The robot's battery stands on its long edge on the deck and needs something to be strapped against. The pack is 98 mm long, 48 high and 21 thick, and weighs 0.2 kg. Staff swap it without tools.

Datum: the deck's top and the plane of the pack's inner side. Two hook-and-loop straps, 20 mm wide and 1.2 thick, go right round pack and bracket, 68 mm apart. They pass under the pack, flat on the deck, and over it with their underside 49.2 mm up.

Two M3 screws hold the bracket to the 2.28 mm deck, 11 mm behind the plane and also 68 mm apart, in line with the straps. A circuit board begins 28.5 mm behind the plane. Height is free up to 54 mm, where the robot's own limit lies.

People grab the robot here, so allow 100 N sideways at the top. One per robot, 500 a year.

A wall with a foot is enough: the straps do the holding. It is lasered from 2.28 mm 5052-H32 and folded once, since 500 a year don't justify a tool.

The wall is 98 mm long, like the pack, and 54 mm high, which leaves 3 mm of metal above the upper strap slots. The slots are 22 x 2.4 mm for the 20 x 1.2 mm strap. The foot is 17.5 mm deep and ends 11 mm short of the circuit board.

The lower strap run lies on the deck, exactly where the bend would be. Two windows, 22 mm wide, are cut through the bend, 6 mm up the wall and 6 mm into the foot, so the strap passes flat. They stop 3.3 mm short of the screw holes.

The windows leave 54 mm of bend. A 100 N push at the top gives 5.4 N m on 47 mm³, or 115 MPa, below the sheet's yield. With only the two screws in line with the straps, the foot would be weaker: beside each window, half that moment would twist a strip 11.5 mm wide on its way to the screw. That makes 155 MPa of shear, and the sheet yields at 92, so only about 60 N would hold. The foot therefore has 3.4 mm holes for two more M3 screws between the windows, 30 mm apart and also 11 mm behind the plane. The 46 mm of bend there lead the push straight into these screws, at 135 MPa, below the sheet's 160, so the 100 N is met once the deck has these two holes as well. With a lever of 6.4 mm, each of the two is pulled with 0.42 kN, which is little for an M3. The deck's designer is asked for two 3.4 mm holes to match. Outer corners have a 4 mm radius for the hands that reach in.

CAD program (CadQuery, mm):

```python
"""Battery bracket. Origin on the outer corner; the foot runs to +x. Each strap passes a slot at the top and a window through the bend."""

import cadquery as cq

HEIGHT = 138
GAUGE, BEND_R = 2.28, 2.3  # the sheet's thickness and the bend's inner radius
M3_CLEAR = 3.4
DECK_TOP = 84
EDGE = 0.5  # half the corner radius of the strap slots
BATTERY_H = 48
WALL_L = 98
WALL_FOOT = 17.5
WALL_CORNER = 4
WALL_SCREW = 11
MIDDLE_SCREWS = 30  # pitch of the two screws between the windows, which take a push at the top straight from the bend
STRAP_PITCH = 68
STRAP_T = 1.2
STRAP_SLOT = (22, 2.4)
STRAP_TOP = STRAP_T + BATTERY_H  # where the strap's underside passes the wall
WINDOW_UP, WINDOW_IN = 6, 6


def row(count, pitch):
    return [(k - (count - 1) / 2) * pitch for k in range(count)]


def angle_section(plane, along, up, t, r):
    """Section of an angle with its outer corner at the origin."""
    return (
        cq.Workplane(plane)
        .moveTo(along, 0)
        .lineTo(r + t, 0)
        .tangentArcPoint((0, r + t), relative=False)
        .lineTo(0, up)
        .lineTo(t, up)
        .lineTo(t, r + t)
        .tangentArcPoint((r + t, t), relative=False)
        .lineTo(along, t)
        .close()
    )


bracket = (
    angle_section("XZ", WALL_FOOT, HEIGHT - DECK_TOP, GAUGE, BEND_R)
    .extrude(WALL_L / 2, both=True)
    .edges("(|X and >Z) or (|Z and >X)")
    .fillet(WALL_CORNER)
)

windows = (
    cq.Workplane("XY")
    .pushPoints([(0, y) for y in row(2, STRAP_PITCH)])
    .box(2 * WINDOW_IN, STRAP_SLOT[0], 2 * WINDOW_UP)
)
screws = (
    cq.Workplane("XY")
    .pushPoints([(WALL_SCREW, y) for y in row(2, STRAP_PITCH) + row(2, MIDDLE_SCREWS)])
    .circle(M3_CLEAR / 2)
    .extrude(GAUGE)
)
slots = (
    cq.Workplane("YZ")
    .pushPoints([(y, STRAP_TOP + STRAP_T / 2) for y in row(2, STRAP_PITCH)])
    .placeSketch(cq.Sketch().rect(*STRAP_SLOT).vertices().fillet(2 * EDGE))
    .extrude(GAUGE)
)

result = bracket.cut(windows).cut(screws).cut(slots)
```
